In a gas-filled switch with a cast resin tank, the brass socket of the filling valve has to be earthed through a brass insert beside it, and this part joins the two before both are buried in the resin. Measured from the valve's axis, the socket has a level flat 13.5 mm up, reaching 7.8 mm to either side, and the insert has a level underside 28 mm up, from 22 to 30 mm to one side; along the axis both flats are free over the same 6 mm. No load current passes, both ends are soldered, and we need 600 a year.

The two flats are level but 14.5 mm apart in height, so the part is a strip with a step. I use soft copper, 4 x 1 mm: it solders readily to brass, bends easily, and its 4 mm² suits a bond that carries no load current. The 4 mm width fits the 6 mm that both flats share.

One end lies on the socket's flat for nearly 14 mm. The strip then rises 15 mm from the valve's axis, midway between socket and insert, so neither bend touches brass. The other end runs under the insert for 7 mm. Both bends have a 1 mm inside radius, equal to the thickness, which soft copper takes without cracking. Bending from strip wastes nothing and needs only a simple tool.

The model, in CadQuery:

```python
"""Bonding strip."""

import cadquery as cq

BOND_W, BOND_T, BOND_BEND_R = 4, 1, 1  # width, thickness and inside bend radius; no load current passes
BOND_YS = (104, 125, 139)
PLATE_SCREWS = ((136, 12), (-81, 16), (0, -58))  # x and height from the switch's shaft; the first is the axis of the insert that is joined
GAS_H = -23
SOCKET_HEX = 27
INSERTS = {4: (8, 14, 8), 8: (14, 26, 18)}  # across flats, length, thread depth
BOND_RISE = PLATE_SCREWS[0][1] - INSERTS[8][0] / 2 - GAS_H - SOCKET_HEX / 2  # from the valve socket to the first plate screw's insert


def make_bonding_strip():
    """Soldered on the valve socket's top flat, which is y = 0, and under the first plate screw's insert. The valve's axis is at x = 110, y = -13.5."""
    (start, joggle, end), inner, outer = BOND_YS, BOND_BEND_R, BOND_BEND_R + BOND_T
    near, far, under = joggle - BOND_T / 2, joggle + BOND_T / 2, BOND_RISE - BOND_T
    return (
        cq.Workplane("XY")
        .moveTo(start, 0)
        .lineTo(far - outer, 0)
        .tangentArcPoint((far, outer), relative=False)
        .lineTo(far, under - inner)
        .tangentArcPoint((far + inner, under), relative=False)
        .lineTo(end, under)
        .lineTo(end, BOND_RISE)
        .lineTo(near + outer, BOND_RISE)
        .tangentArcPoint((near, BOND_RISE - outer), relative=False)
        .lineTo(near, BOND_T + inner)
        .tangentArcPoint((near - inner, BOND_T), relative=False)
        .lineTo(start, BOND_T)
        .close()
        .extrude(BOND_W / 2, both=True)
    )


result = make_bonding_strip()
```
